- Foundation of a bench gear unit: it carries a guide rail and four posts, and the posts hold the gears square to that rail.
- Datum: middle of the rail's foot; X right, Y rear, Z up.
- Rail: 15 wide, 166 long with square ends, along Y. M4 screws at y = −60, 0 and 60 reach 6.3 mm below its foot. Its direction matters most.
- Posts: at x, y = ±140; ends 9.97 in diameter, resting at z = −1, each with an M5 thread on its axis.
- Stops: M4 screws at x = ±15, y = ±81. A pair takes 105 N along Y.
- A carriage runs along the rail, its underside at z = 3.5.
- Room: 340 mm square, down to z = −15. It stands on a table in a dry room.
- Needed: 3 a year.

The rail and the posts must agree in direction, so one plate locates both. It is milled from 6061, 300 mm square and 14 mm thick.

The rail lies in a seat 1.5 mm deep and 15.1 mm wide. It is held against one wall while its screws are tightened, so the 0.1 mm of play stays on the other side. The seat is 172 mm long with 3 mm corner radii, which clear the rail's square ends. The top face then lies 2 mm under the carriage.

Each post stands in a socket 10 mm wide and 2.5 mm deep, which sets its place. The post's screw draws its end onto the socket's floor, and that holds it upright; the wall, with 0.03 mm of play, is too short to do so. Rail seat and sockets are cut in one set-up. M5 screws come up from below through 11.5 mm of metal, with countersunk heads that leave the underside flat.

Rail and stop threads go right through. There are also sixteen spare M4 holes on 20 mm squares.

The model, in build123d:

```python
"""Base. z = 0 is its top face, 1.5 mm above the rail's foot, from which the brief measures."""

from build123d import *

CLEAR = {2: 2.4, 3: 3.4, 4: 4.5, 5: 5.5}
SUNK_HEAD = 2.24  # ISO 10642 head, in diameters
FINE_BREAK = 0.3
BASE_W, BASE_T, BASE_CORNER, BASE_EDGE = 300, 14, 3, 1
POST_PITCH = 280
SOCKET_DEEP = 2.5
BASE_SOCKET_D = 10
SPARE_PITCH = 20
BASE_SPARE_GROUPS = [(-130, -88), (-130, 88), (-110, 131), (110, 131)]
RAIL_L = 166
RAIL_W = 15
RAIL_PITCH = 60
RAIL_SEAT_DEEP, RAIL_SEAT_PLAY, RAIL_SEAT_R = 1.5, 0.1, 3
STOP_ALONG, STOP_ACROSS = 81, 15


def grid(along, across, centre=(0, 0)):
    """The four corners of a rectangle of holes."""
    return [(centre[0] + i * along / 2, centre[1] + j * across / 2) for i, j in ((-1, -1), (1, -1), (1, 1), (-1, 1))]


POSTS = grid(POST_PITCH, POST_PITCH)
RAIL_HOLES = [-RAIL_PITCH, 0, RAIL_PITCH]
BASE_M4 = [p for group in BASE_SPARE_GROUPS for p in grid(SPARE_PITCH, SPARE_PITCH, group)] + [(0, y) for y in RAIL_HOLES] + grid(2 * STOP_ACROSS, 2 * STOP_ALONG)
DOWN = (Align.CENTER, Align.CENTER, Align.MAX)


def aim(point, outward):
    """A place on a face: +z looks out of it, and holes and shanks go in along -z."""
    return Plane(point, z_dir=outward).location


def at_height(points, z, outward=(0, 0, 1)):
    return [aim((x, y, z), outward) for x, y in points]


def post_socket(size):
    """The room of a post's socket that enters at z = 0."""
    with BuildPart() as socket:
        Cylinder(size / 2, SOCKET_DEEP, align=DOWN)
        Cone(size / 2, size / 2 + FINE_BREAK, FINE_BREAK, align=DOWN)
    return socket.part


def rail_seat_outline():
    with BuildSketch(mode=Mode.PRIVATE) as outline:
        with Locations((0, -RAIL_W / 2)):  # from the shoulder
            RectangleRounded(RAIL_L + 2 * RAIL_SEAT_R, RAIL_W + RAIL_SEAT_PLAY, RAIL_SEAT_R, align=(Align.CENTER, Align.MIN))
    return outline.sketch


def rail_seat():
    """The room of a rail's seat along X, with its lead-in, that enters at z = 0."""
    with BuildPart() as seat:
        extrude(rail_seat_outline(), amount=-RAIL_SEAT_DEEP)
        with BuildSketch():
            add(rail_seat_outline())
            offset(amount=FINE_BREAK)
        extrude(amount=-FINE_BREAK, taper=45)
    return seat.part


def cut_corners(length, width, corner):
    with BuildSketch(mode=Mode.PRIVATE) as outline:
        Rectangle(length, width)
        chamfer(outline.vertices(), corner)
    return outline.sketch


def base_outline():
    return cut_corners(BASE_W, BASE_W, BASE_CORNER)


with BuildPart() as base:
    extrude(base_outline(), amount=-BASE_T)
    chamfer(base.edges().filter_by(Plane.XY), BASE_EDGE)
    with Locations(Rot(0, 0, 90)):
        add(rail_seat(), mode=Mode.SUBTRACT)
    with Locations(BASE_M4):
        Hole(4 / 2)
    with Locations(POSTS):
        add(post_socket(BASE_SOCKET_D), mode=Mode.SUBTRACT)
    with Locations(at_height(POSTS, -BASE_T, (0, 0, -1))):
        CounterSinkHole(CLEAR[5] / 2, 5 * SUNK_HEAD / 2, counter_sink_angle=90)

result = base.part
```
